- Joins a robot's turning neck tube to the two side plates that carry its nodding head.
- Datum: the tube's axis and its top face; x points ahead.
- Tube below: 52 mm across, with a spigot of 31.96 mm standing 3 mm up. It has four M4 threads at 21 mm radius, at 45 degrees to x.
- Side plates: inner faces 48 mm apart. Each has two 4.5 mm clearance holes at x = ±25, 6 mm up, for M4 screws that enter 8 mm.
- A cable tube with a 31.6 mm flange stands on the spigot and must finish flush with this part's top.
- A cable holder sits on top, with M3 clearance holes at x = ±24.
- Load: 15 N m about the crosswise axis, from a guest leaning on the head.
- Dry, indoors.
- Yearly need: 40.

The side plates are screwed into this part's edges, so its thickness comes from those threads. At 12 mm, an M4 thread at mid-height has 4 mm of metal above and below it. I mill it from aluminium plate, 64 x 48 mm.

A 32 mm bore runs right through. Its lower end centres on the spigot, and its upper 9 mm take the cable tube's flange. Four 4.5 mm holes pass the screws into the neck, with 2.75 mm of wall left to the bore.

Under 15 N m the edge screws, 50 mm apart, carry 15 / 0.05 = 300 N for each pair, or 150 N a screw. The neck screws stand 29.7 mm apart along x and carry about 250 N each. Both are light for M4. The edge threads are blind, 9 mm deep; the two M3 threads for the cable holder go right through.

CAD program (build123d, mm):

```python
"""Neck foot."""

import math
from build123d import *

PITCH_OF = {2: 0.4, 3: 0.5, 4: 0.7, 5: 0.8, 8: 1.25, 12: 1, 22: 1.5}
CLEAR = {3: 3.4, 4: 4.5, 5: 5.5}
DOWN = (0, 0, -1)
FOOT_SCREW_R = 21
FOOT_LONG = 64
FOOT_T = 12
CHEEK_Y = 24
FOOT_SIDE_X = 25
HOLDER_SCREW_X = 24


def cos(degrees):
    return math.cos(math.radians(degrees))


def sin(degrees):
    return math.sin(math.radians(degrees))


def polar(radius, degrees):
    return radius * cos(degrees), radius * sin(degrees)


def tapped(m, point, along, depth, blind=False):
    return {"at": point, "along": along, "d": m, "depth": depth, "kind": "tap", "blind": blind}


def drilled(d, point, along, depth):
    return {"at": point, "along": along, "d": d, "depth": depth, "kind": "drill", "blind": False}


def cut_holes(holes):
    """Cuts the holes in the piece that is being built; under a blind thread or reamed hole the drill's own hole runs on."""
    tools = []
    for h in holes:
        place, lead = Plane(h["at"], z_dir=h["along"]), 0.5 if h["blind"] else 1
        tools.append(Solid.make_cylinder(h["d"] / 2, h["depth"] + lead, place.offset(-lead)))
        if h["blind"]:
            core, deep = (h["d"] - PITCH_OF[h["d"]], h["depth"] + 3 * PITCH_OF[h["d"]]) if h["kind"] == "tap" else (h["d"] - 0.3, h["depth"] + 0.5)
            tools += [Solid.make_cylinder(core / 2, deep, place), Solid.make_cone(core / 2, 0, 0.3 * core, place.offset(deep))]
    add(tools, mode=Mode.SUBTRACT)


def rod(d, z0, z1, places=((0, 0),), mode=Mode.ADD, plane=Plane.XY):
    """Adds or cuts round bosses between two heights."""
    add([Solid.make_cylinder(d / 2, z1 - z0, Plane(plane.from_local_coords((x, y, z0)), plane.x_dir, plane.z_dir)) for x, y in places], mode=mode)


def circle_of(radius, count, first=0):
    return [polar(radius, first + 360 * k / count) for k in range(count)]


def rounded(points, radius):
    with BuildSketch() as sketch:
        with BuildLine():
            FilletPolyline(points, radius=radius, close=True)
        make_face()
    return sketch.sketch


HOLDER_SCREWS = [(k * HOLDER_SCREW_X, 0) for k in (-1, 1)]


def side_taps(m, places, z, depth):
    return [tapped(m, (x, side * CHEEK_Y, z), (0, -side, 0), depth, True) for x in places for side in (1, -1)]


FOOT_HOLES = [drilled(CLEAR[4], (x, y, FOOT_T), DOWN, FOOT_T) for x, y in circle_of(FOOT_SCREW_R, 4, 45)]
FOOT_TAPS = side_taps(4, (-FOOT_SIDE_X, FOOT_SIDE_X), FOOT_T / 2, 9) + [tapped(3, (x, y, FOOT_T), DOWN, FOOT_T) for x, y in HOLDER_SCREWS]
FOOT_BORES = [((0, 0), 32, FOOT_T)]


def spacer_outline(back, front):
    return rounded([(back, -CHEEK_Y), (front, -CHEEK_Y), (front, CHEEK_Y), (back, CHEEK_Y)], 2)


def foot_outline():
    return spacer_outline(-FOOT_LONG / 2, FOOT_LONG / 2)


outline = foot_outline()
t = FOOT_T
bores = FOOT_BORES
holes = FOOT_HOLES + FOOT_TAPS

with BuildPart() as part:
    with BuildSketch():
        add(outline)
    extrude(amount=t)
    for place, d, deep in bores:
        rod(d, t - deep, t, [place], Mode.SUBTRACT)
    for place in {p for p, _, _ in bores}:  # a lead-in at the bore's top edge, for the cable tube's flange
        r = max(d for p, d, _ in bores if p == place) / 2
        add(Solid.make_cone(r, r + 0.3, 0.3, Plane((*place, t - 0.3))), mode=Mode.SUBTRACT)
    cut_holes(holes)

result = part.part
```
